The balls of a slewing ring go in through a radial hole in its inner ring. We need the piece that closes this hole, and over which the balls then roll.

From the ring's axis, the 7.5 mm hole runs from the bore at radius 30 to the land at radius 50. The 7 mm balls run on radius 50.5, at the hole's mid-height. Their groove in the inner ring is a pointed arch of two 3.7 mm arcs that touch the ball at 45°. A 3 mm grooved pin, parallel to the ring's axis, crosses the hole at radius 42 and can be driven out again.

A passing ball pushes inward with up to 850 N. Cables hang in the bore, so nothing may stand out there. It must be possible to take the piece out and refill the ring. Greased; 300 a year.

Balls roll across the end of this plug, so it has to be as hard as the race: 42CrMo4, turned, hardened and ground. It is then pinned into its ring and finished together with that ring's race, so that no step is left under the balls. From then on the two stay together.

The plug is 7.48 mm across, a slip fit in the 7.5 mm hole, and 19 mm long. It starts 0.3 mm inside the bore's surface, clear of the cables, and ends 0.7 mm short of the land. Its outer end carries the pointed groove. The balls touch 2.5 mm above and below the middle, well within the plug's width.

The cross hole lies 11.7 mm from the inner end. In double shear the 3 mm pin sees 850 / (2 × 7.07) = 60 MPa. An M3 thread, 5 mm deep in the inner end, takes a screw that draws the plug out.

The part in CadQuery (millimetres):

```python
"""Filling plug. z = 0 is its inner end, 30.3 mm from the ring's axis; z points outward, and x is parallel to that axis."""

from math import cos, radians, sqrt, tan
import cadquery as cq

SLIP = 0.02
PITCH = {3: 0.5, 4: 0.7, 5: 0.8, 6: 1}
RACE_D = 101
BALL_D = 7
RACE_ARC, RACE_PLAY, RACE_ANGLE = 3.7, 0.005, 45  # each groove is a pointed arch; the balls are picked by size for 0.01 to 0.05 of axial play
RACE_SHIFT = (RACE_ARC - BALL_D / 2 - RACE_PLAY) * cos(radians(RACE_ANGLE))
FILL_D = 7.5
FILL_PIN = 3
FILL_PIN_R = 42
PLUG_R, PLUG_L, PLUG_THREAD = 30.3, 19, 5  # the plug's end carries its part of the race; an M3 thread draws it out


def drilled(d, depth, pilot=None, pilot_depth=None):
    """A blind hole down from z = 0, with its drill's 140 degree point; a narrower drill may go on below it."""
    end, low = pilot or d, pilot_depth or depth
    steps = [(end / 2, -depth), (end / 2, -low)] if pilot else []
    points = [(0, 0), (d / 2, 0), (d / 2, -depth)] + steps + [(0, -low - end / 2 * tan(radians(20)))]
    return cq.Workplane("XZ").polyline(points).close().revolve(360, (0, 0), (0, 1))


def tap_drill_depth(d, depth):
    return depth + 2.5 * PITCH[d]


def tapped(d, depth):
    return drilled(d, depth, d - PITCH[d], tap_drill_depth(d, depth))


PLUG_PIN_Z = FILL_PIN_R - PLUG_R


def race_section(z, side):
    """Two arcs that meet the ball at 45 degrees, above and below; side is 1 in the outer ring and -1 in the inner."""
    r = RACE_D / 2 - side * RACE_SHIFT
    tip = sqrt(RACE_ARC**2 - RACE_SHIFT**2)
    rise = RACE_ARC - RACE_SHIFT
    return (
        cq.Workplane("XZ")
        .moveTo(r - tip, z)
        .threePointArc((r, z + rise), (r + tip, z))
        .threePointArc((r, z - rise), (r - tip, z))
        .close()
    )


race = (
    race_section(0, -1)
    .revolve(360, (0, 0), (0, 1))
    .translate((-PLUG_R, 0, 0))
    .rotate((0, 0, 0), (0, 1, 0), -90)
)
pin_hole = cq.Workplane("YZ", origin=(0, 0, PLUG_PIN_Z)).circle(FILL_PIN / 2).extrude(FILL_D, both=True)

plug = (
    cq.Workplane("XY")
    .circle((FILL_D - SLIP) / 2)
    .extrude(PLUG_L)
    .faces("|Z")
    .edges()
    .chamfer(0.3)
    .cut(race)
    .cut(pin_hole)
    .cut(tapped(3, PLUG_THREAD).rotate((0, 0, 0), (1, 0, 0), 180))
)

result = plug
```
